This is the upper housing of a turbomolecular pump, 3,000 a year. Heights are from its foot, angles from the vent.

- Base: 106.96 mm spigot, O-ring at 4 to 7.4; six M4 screws (2°, every 60°) and four 6 mm dowels (−163°, −43°, −13°, 107°), radius 61.5.
- Stator stack: 106.96 mm across, top at 101. A wave spring above it, 2 mm high, pushes up with 700 N.
- Inlet: ISO-K 100, 102 mm centring lip, face below 130, throat at least 100 mm.
- Guard: 0.6 mm sheet, 101.6 mm across, three lobes reaching 103.6 mm, under the centring ring.
- At 20.5: foreline fitting M16x1, thread 15.5 mm (180°); vent screw M8x1, thread 14 mm (0°). Neither may enter the bore.
- Two name strips, 22 mm high, at 20.5, M3 screws 18° from the ports' axis.

A fan cools it. A seized rotor twists it with 2.8 kN m.

Fins and a vacuum-tight wall in one light piece call for an A356 gravity die casting, turned inside and at the flange. The 36 fins taper outward and upward, but the flange above them overhangs the neck by 7.5 mm, so a steel die can't draw off them along the axis. A ring of sand core in two halves forms the fins, the neck and the flange's underside. The taper lets the core leave its box along the axis, and it is shaken out of the casting.

The bore is 107 mm. A shoulder at 103 leaves exactly the spring's 2 mm over the stack, and the throat above it is 100.2 mm. A ledge at 105.7 carries the guard, and a groove 104 mm wide and 0.8 mm high takes its lobes. Above lies the 102.2 mm recess, 4.5 mm deep, which puts the inlet face at 111.

The threads set the lower wall. The foreline's seat is at radius 69.5, which leaves 16 mm for 15.5 mm of thread. The vent's is at 68, with 14.5 mm for 14.

The neck is thinnest at 4 mm. The seizure torque shears it at 2.8e6 / (2π × 55.5² × 4) = 36 MPa, which the alloy bears.

CAD program (FreeCAD, mm):

```python
"""Envelope."""

import math
import FreeCAD as App
import Part
from FreeCAD import Vector

SEAM = 60  # over the pump's floor; here the envelope's foot stands on the base's flange
DECK = 88  # over the pump's floor; rim on top of the base, datum of rotor and stator stack
M3_HOLE, M4_HOLE = (2.5, 8, 3, 7), (3.3, 9.5, 4, 8.2)  # drill, depth, thread, depth
ENV_H, RIM_R, RIM_H, WAIST_R, NECK_R = 111, 72, 8, 71, 57.5
FINS, FIN_FOOT, FIN_TOP, KNEE, VALLEY = 36, 37.5, (55.5, 79), (70, 55), (59.5, 49)  # pairs are radius and height
FIN_ROOT, FIN_DRAFT, FIN_TAPER = 7.5, 3.8, 4.5  # width at the root; degrees upward and outward
BAND_R = 70
BAND_H = 22
BAND_Z = 20.5
BAND_PLAY = 0.5
PAD_ANGLE = 11
BAND_SCREW = 18
BAND_SCREWS = [BAND_SCREW, 180 - BAND_SCREW, 180 + BAND_SCREW, -BAND_SCREW]
FLANGE_R, FLANGE_T, RECESS_R, RECESS_H = 65, 12, 51.1, 4.5  # ISO-K 100, with play for the centring ring's 102 lip
CLAW_R, CLAW_H, RING_GROOVE_R, RING_GROOVE_Z = 62.5, 2, 1.5, 105.5  # ISO-K claw and retaining ring grooves
BORE_R, THROAT_R, SCREEN_GROOVE = 53.5, 50.1, (52, 0.8)
FORELINE_X, FORELINE_M, FORELINE_SEAT, VENT_X, VENT_M, VENT_SEAT = 69.5, 16, 22, 68, 8, 16  # spot faces
BASE_TURN = -28
SCREW_R = 61.5
SCREW_ANGLES = range(30, 360, 60)
PIN_L = 20
PIN_HOLE = 6.3
PIN_ANGLES = (-135, -15, 15, 135)
GLAND_W, GLAND_H = 2, 1.15
DRAG_STAGES = 3
DRAG_H = 7.3
LOWER_STAGES, UPPER_STAGES = 4, 3
SHEET = 0.3
FOOT_SPACER = 3.1
LOW_SPACER = 5.9
HIGH_SPACER = 8.2
WAVE_H = 2
SPACERS = [FOOT_SPACER] + [LOW_SPACER] * LOWER_STAGES + [HIGH_SPACER] * (UPPER_STAGES - 1) + [LOW_SPACER]
STACK_TOP = DRAG_STAGES * DRAG_H + sum(SPACERS) + SHEET * (len(SPACERS) - 1)

ORIGIN, X_AXIS, Y_AXIS, Z_AXIS = Vector(0, 0, 0), Vector(1, 0, 0), Vector(0, 1, 0), Vector(0, 0, 1)


def polar(r, angle):
    return Vector(r * math.cos(math.radians(angle)), r * math.sin(math.radians(angle)), 0)


def slope(run, angle):
    return run * math.tan(math.radians(angle))


def groove(r, floor, start, end):
    return [(r, start), (floor, start), (floor, end), (r, end)]


def profile(outline):
    """A face in the XZ plane from pairs of radius and height."""
    points = [Vector(r, 0, z) for r, z in outline]
    return Part.Face(Part.makePolygon(points + points[:1]))


def turned(outline):
    return profile(outline).revolve(ORIGIN, Z_AXIS, 360)


def drilled(d, depth, thread=None, thread_depth=0):
    """The room of a drilled or tapped hole, from z = 0 down."""
    mouth = [(d / 2, -thread_depth), (thread / 2, -thread_depth), (thread / 2, 0.1)] if thread else [(d / 2, 0.1)]
    return turned([(0, 0.1), (0, -depth - slope(d / 2, 20)), (d / 2, -depth), *mouth])


def port(m, seat, depth):
    """The room of a spot face at z = 0, an O-ring gland and a hole."""
    return turned([(0, -depth), (m / 2, -depth), (m / 2, -GLAND_H), (m / 2 + GLAND_W, -GLAND_H), (m / 2 + GLAND_W, 0), (seat / 2, 0), (seat / 2, 6), (0, 6)])


def facing(angle, r, z):
    """A place at radius r whose z axis points outward."""
    turn = App.Placement(ORIGIN, App.Rotation(Z_AXIS, angle))
    return turn * App.Placement(Vector(r, 0, z), App.Rotation(Y_AXIS, 90))


def placed(shape, place):
    return shape.transformed(place.toMatrix())


LEDGE = ENV_H - RECESS_H - SCREEN_GROOVE[1]
SHOULDER = DECK - SEAM + STACK_TOP + WAVE_H
ENV_BORE = [(BORE_R + 0.8, 0), (BORE_R, 2), (BORE_R, SHOULDER), (THROAT_R, SHOULDER)]
ENV_MOUTH = [(RECESS_R + 0.5, ENV_H), (RECESS_R, ENV_H - 0.5)]
ENV_OUTLINE = [(RIM_R - 0.8, 0), (RIM_R, 0.8), (RIM_R, RIM_H), (WAIST_R, RIM_H + 1), (WAIST_R, FIN_FOOT), VALLEY, (NECK_R, FIN_TOP[1])]
FLIP = App.Rotation(X_AXIS, 180)


def envelope_body():
    """The cast outside up to the flange: fins, valleys, band recesses."""
    # everything beyond the drafted flank of a fin
    beyond = Part.makeCylinder(100, 2 * FIN_ROOT, Vector(NECK_R, FIN_ROOT / 2, FIN_FOOT), Vector(slope(1, FIN_TAPER), 1, slope(1, FIN_DRAFT)))
    fin = profile([(FIN_TOP[0], FIN_FOOT), (WAIST_R - 0.1, FIN_FOOT), KNEE, FIN_TOP])
    fin = fin.translated(Vector(0, -FIN_ROOT, 0)).extrude(Vector(0, 2 * FIN_ROOT, 0))
    fin = fin.cut([beyond, beyond.mirror(ORIGIN, Y_AXIS)]).Solids[0]
    fin = fin.makeFillet(0.7, [e for e in fin.Edges if e.CenterOfMass.x > NECK_R and e.CenterOfMass.z > FIN_FOOT + 1])

    low, high = BAND_Z - BAND_H / 2 - BAND_PLAY, BAND_Z + BAND_H / 2 + BAND_PLAY
    recess = profile([(BAND_R, low), (BAND_R + 4, low), (BAND_R + 4, high), (BAND_R, high)])
    recess = recess.revolve(ORIGIN, Z_AXIS, 180 - 2 * PAD_ANGLE)

    # the neck ends inside the flange; the seam lies between two fins
    body = turned([(0, 0), *ENV_OUTLINE, (NECK_R, ENV_H - 1), (0, ENV_H - 1)])
    body = body.rotated(ORIGIN, Z_AXIS, 180 / FINS)
    body = body.fuse([fin.rotated(ORIGIN, Z_AXIS, i * 360 / FINS) for i in range(FINS)])

    # where the fins meet the neck above the valley
    roots = [
        e for e in body.Edges
        if e.CenterOfMass.z > VALLEY[1] + 0.1
        and all(math.hypot(v.X, v.Y) < VALLEY[0] + 0.1 and v.Z < FIN_TOP[1] - 1 for v in e.Vertexes)
    ]
    body = body.makeFillet(1.5, roots)
    return body.cut([recess.rotated(ORIGIN, Z_AXIS, a) for a in (PAD_ANGLE, PAD_ANGLE + 180)])


back = ENV_H - FLANGE_T
part = envelope_body()
part = part.fuse(turned([(0, back + CLAW_H), (CLAW_R, back + CLAW_H), (CLAW_R, back), (FLANGE_R, back), (FLANGE_R, ENV_H - 0.5), (FLANGE_R - 0.5, ENV_H), (0, ENV_H)]))
part = part.cut(Part.makeTorus(FLANGE_R, RING_GROOVE_R, Vector(0, 0, RING_GROOVE_Z)))
part = part.cut(turned([(0, 0), *ENV_BORE, (THROAT_R, LEDGE), *groove(RECESS_R, SCREEN_GROOVE[0], LEDGE, ENV_H - RECESS_H)[1:], *ENV_MOUTH[::-1], (0, ENV_H)]))
part = part.cut(placed(port(FORELINE_M, FORELINE_SEAT, 20), facing(180, FORELINE_X, BAND_Z)))
part = part.cut(placed(port(VENT_M, VENT_SEAT, 20), facing(0, VENT_X, BAND_Z)))
part = part.cut([placed(drilled(*M3_HOLE), facing(a, BAND_R, BAND_Z)) for a in BAND_SCREWS])
part = part.cut([placed(drilled(*M4_HOLE), App.Placement(polar(SCREW_R, a + BASE_TURN), FLIP)) for a in SCREW_ANGLES])
part = part.cut([placed(drilled(PIN_HOLE, PIN_L / 2 + 1), App.Placement(polar(SCREW_R, a + BASE_TURN), FLIP)) for a in PIN_ANGLES])

result = part
Part.show(result)
```
